An obstacle sensor looks ahead at each end of a facade robot. It needs a seat that bridges the ends of two posts.

Datum: midway between the posts, on the plane of their ends. "Back" means away from the glass.
- Posts: 25 mm square, at ±116 mm, each with an M6 thread in its end.
- A handle passes each post on its front face and a cage strip on its back face. Both rise past the post's end, so only 25 mm is free between them.
- A printed hood, 126 mm wide, covers from 11 mm in front to 40 mm behind the datum. Its screws are at ±55 mm, 25 mm back.
- The sensor's seat is screwed on at 30 mm to the right, 18 and 27 mm back.
- The sensor's cable leaves 8 mm to the left, 9 mm back; its plug is 20 mm across and already fitted.
- Knocks of 50 N. Rain. 80 a year.

Hood, sensor and posts all meet one plane, so a flat plate is enough. I cut it from 3 mm 5052 by laser, fold one lip and anodise it.

The middle is 132 mm wide to carry the hood. At the posts only narrow ears go on, 24 mm deep, which leaves 0.5 mm to the handle and to the cage strip. Each ear has a 6.6 mm hole for its M6 screw.

The ears are the weak place. A 50 N knock is worst on a rear corner, 66 mm to the side and 70 mm back. It puts 39 N on the nearer post, and 50 mm further in, where the ear begins, that is 1.96 N m on 24 × 3 mm: 53 MPa. It also twists each ear with half of 3.5 N m, which adds 26 MPa of shear. Together that is like 69 MPa of plain tension, and 5052-H32 yields at about 190. Thinner sheet of 1.9 mm would see about 175.

The 16 mm lip, folded toward the posts, stiffens the free rear edge. The cable hole is 22 mm, so the plug passes, and a split grommet closes it afterwards. Hood and sensor seat are screwed on from the posts' side.

The model, in FreeCAD:

```python
"""Sensor shelf. x along the wall, y out from the posts' ends, z from the glass; the brief's datum is at z = 495.

POST_FRONT is the posts' face away from the glass, which the brief calls back; POST_BACK is the one toward it."""

import math

import FreeCAD as App
import Part
from FreeCAD import Vector

SHEET = 3.04
SHEET_R = 3.1
CLEAR = {3: 3.4, 3.5: 3.9, 4: 4.5, 4.2: 4.6, 5: 5.5, 6: 6.6, 8: 9, 12: 13}
TUBE = 25
POST_X = 116
POST_D = 495
POST_FRONT, POST_BACK = POST_D + TUBE / 2, POST_D - TUBE / 2
SHELF_W, SHELF_D, SHELF_LIP = 132, 565, 16
POD_SCREWS, POD_LEAD, POD_LEAD_HOLE = [(-55, 520), (55, 520)], (-8, 504), 22
SENSOR_AT = (30, 17, 513)
SEAT_SCREWS = (513, 522)
U = Vector(0, 1, 0)


def holes(points, d, y0=-80, y1=80):
    """Cylinders along y through the (x, z) points."""
    return [Part.makeCylinder(d / 2, y1 - y0, Vector(x, y0, z), U) for x, z in points]


def folded(x, y0, y1, z0, z1, t, r):
    """The section at x of sheet t thick that runs up from z0 and folds toward y0 at z1, with inside radius r."""
    outer = r + t
    yc, zc = y1 - outer, z1 - outer  # centre of the bend

    def bend(radius, angle):
        a = math.radians(angle)
        return Vector(x, yc + radius * math.cos(a), zc + radius * math.sin(a))

    a, b = Vector(x, y1 - t, z0), Vector(x, y1, z0)
    c, d = Vector(x, y0, z1), Vector(x, y0, z1 - t)
    edges = [
        Part.LineSegment(a, b),
        Part.LineSegment(b, bend(outer, 0)),
        Part.Arc(bend(outer, 0), bend(outer, 45), bend(outer, 90)),
        Part.LineSegment(bend(outer, 90), c),
        Part.LineSegment(c, d),
        Part.LineSegment(d, bend(r, 90)),
        Part.Arc(bend(r, 90), bend(r, 45), bend(r, 0)),
        Part.LineSegment(bend(r, 0), a),
    ]
    return Part.Face(Part.Wire([e.toShape() for e in edges]))


section = folded(-SHELF_W / 2, SHEET - SHELF_LIP, SHEET, POST_BACK + 0.5, SHELF_D, SHEET, SHEET_R)
shelf = section.extrude(Vector(SHELF_W, 0, 0))
strip = Part.makeBox(
    2 * POST_X + TUBE, SHEET, POST_FRONT - POST_BACK - 1,
    Vector(-POST_X - TUBE / 2, 0, POST_BACK + 0.5),
)
shelf = shelf.fuse(strip).removeSplitter()

cuts = holes([(s * POST_X, POST_D) for s in (-1, 1)], CLEAR[6])
cuts += holes(POD_SCREWS + [(SENSOR_AT[0], d) for d in SEAT_SCREWS], CLEAR[3.5])
cuts += holes([POD_LEAD], POD_LEAD_HOLE)  # the sensor's plug passes
shelf = shelf.cut(cuts)

result = shelf
Part.show(result)
```
